Under the drive board of a robot's wrist joint a carrier must take the transistors' heat into the housing and hold the board 4 mm above itself; 4,500 a year. The heat comes down through a 24 x 14 mm block, glued on the carrier at x = -8 and y = 27.5 mm. The carrier lies on two ledges at 28.5 mm radius (75 to 145° and 265 to 285°), with M3 threads at 75°, 145° and 285° and a 3 mm dowel at 265°, and is centred by an 18 mm bearing on the axis. It also holds a brake solenoid with an M8 x 0.75 nose at radius 25.5 mm and 222°, lets a 6 x 8 mm sensor through at radius 17 mm and 180°, leaves room for wires beyond x = 30 mm with a place to tie them, and drops into an 83 mm bore past 9 mm wide lugs at 60° and 300° that reach in to 33 mm radius. At 180° a 4.5 mm hexagon post passes it at 37.5 mm radius.

The block stands over the long ledge, so most of the heat goes straight down through the carrier, and the rest a few millimetres sideways. A flat aluminium plate, 3 mm thick, does for both. 5052 sheet conducts well and laser cuts to outline cheaply.

The outline is an 80 mm circle, cut straight at x = 30 mm for the wires. Three notches, 11 mm wide and reaching in to 32 mm radius, let it drop past the two lugs with 1 mm to spare, and clear the post. On the straight edge a small bridge with a 3 x 5 mm slot takes a cable tie.

Bearing and dowel must not fight over the position. The bearing's bore centres the plate, and the dowel sits in a radial slot, so it only sets the angle. The bore is finished after cutting, because a laser edge is too rough for a bearing. The slot is milled along with it: at 3.03 mm wide it leaves the dowel less than 0.03 mm of play, and a laser holds only about 0.1 mm.

Three 5.4 mm holes take pressed-in standoffs for the board. Their centres lie 5 mm from the notches' edge, about 2 mm less than such standoffs ask for, and under 6 mm from the sensor's window and the screw holes at 75° and 285°. Shallower notches would meet the lugs after 1 mm; only the one at 180° could be 2 mm shallower, and its standoff would still lie too near the window. 2 mm further in, that standoff would crowd the window, and the other two would still be only about 6 mm from their screw holes. So the standoffs are pressed in on a fixture that holds the notches' edge and plugs the window and those two holes; without it the metal bulges and they sit loose. The sensor passes through an 8.5 x 10.5 mm window.

The model, in CadQuery:

```python
"""Small cooling plate."""

import math
import cadquery as cq

LEAD_IN = 0.5
TIGHT = 0.0052
DOWEL_PLAY = 0.03
CLEARANCE = {3: 3.4, 4: 4.5, 5: 5.5, 6: 6.6, 8: 8.5}
BOSS_D = 9
POST_ANGLES = (60, 180, 300)
SHORT_LEDGE, LEDGE_WIDTH = (265, 285), 8  # two cast arcs carry the cooling plate
PLATE_DOWEL_ANGLE = SHORT_LEDGE[0]
PLATE_DOWEL = 3
PLATE_SLOT = 1
PLATE = 3
STANDOFF_D = 5.4
TIE_BRIDGE, TIE_SLOT = (3, 11), (3, 5)  # on the cooling plate's edge
BRAKE_ANGLE = 222
SOLENOID_NOSE = 8
READER_ANGLE = 180
READER_WINDOW = (8.5, 10.5)

steady_d = 18
post_r = 27
pin_r = 25.5
disc_r = 20
board_r = 40
board_flat = 30  # the wires pass this side
long_ledge = (75, 145)  # from angle to angle, under the transistors
port_plugs = ((20, -7), (22, -17.5))
cap_screw_r = 37.5

ledge_r = pin_r - 1 + LEDGE_WIDTH / 2
plate_screws = (*long_ledge, SHORT_LEDGE[1])
reader_r = disc_r - 3


def polar(r, angle):
    return (r * math.cos(math.radians(angle)), r * math.sin(math.radians(angle)))


def drill(places, d):
    """Holes through the plate."""
    return cq.Workplane("XY").pushPoints(places).circle(d / 2).extrude(PLATE)


def rounded(x, y, length, width, r):
    """A plate-thick block with rounded corners, centred on x, y."""
    return (
        cq.Workplane("XY")
        .box(length, width, PLATE, centered=(True, True, False))
        .edges("|Z")
        .fillet(r)
        .translate((x, y, 0))
    )


# Shared by the board and its cooling plate; in the small joint both are notched round the cap's posts
beyond_flat = (
    cq.Workplane("XY")
    .center(board_flat + board_r, 0)
    .rect(2 * board_r, 2 * board_r)
    .extrude(PLATE)
)
notches = (
    cq.Workplane("XY")
    .polarArray(cap_screw_r + 5, POST_ANGLES[0], 360, len(POST_ANGLES))
    .slot2D(10 + BOSS_D + 2, BOSS_D + 2)
    .extrude(PLATE)
)
board_outline = cq.Workplane("XY").circle(board_r).extrude(PLATE).cut(beyond_flat).cut(notches)

tie_y = port_plugs[0][1]
cooling_blank = (
    board_outline
    .union(rounded(board_flat, tie_y, 2 * TIE_BRIDGE[0], TIE_BRIDGE[1], 1.5))
    .cut(rounded(board_flat - TIE_SLOT[0] / 2, tie_y, *TIE_SLOT, 1))
    .cut(rounded(*polar(reader_r, READER_ANGLE), *READER_WINDOW, 1.5))
)

seat = steady_d / 2 + TIGHT
bore = (
    cq.Workplane("XZ")
    .polyline([(0, 0), (seat + LEAD_IN, 0), (seat, LEAD_IN), (seat, PLATE), (0, PLATE)])
    .close()
    .revolve(360, (0, 0, 0), (0, 1, 0))
)
dowel_slot = (
    cq.Workplane("XY")
    .center(*polar(ledge_r, PLATE_DOWEL_ANGLE))
    .slot2D(PLATE_SLOT + PLATE_DOWEL + DOWEL_PLAY, PLATE_DOWEL + DOWEL_PLAY, PLATE_DOWEL_ANGLE)
    .extrude(PLATE)
)

result = (
    cooling_blank
    .cut(bore)
    .cut(drill([polar(pin_r, BRAKE_ANGLE)], SOLENOID_NOSE))
    .cut(drill([polar(post_r, a) for a in POST_ANGLES], STANDOFF_D))  # pressed in with the notches' edge held, and window and nearest screw holes plugged
    .cut(drill([polar(ledge_r, a) for a in plate_screws], CLEARANCE[3]))
    .cut(dowel_slot)
)
```
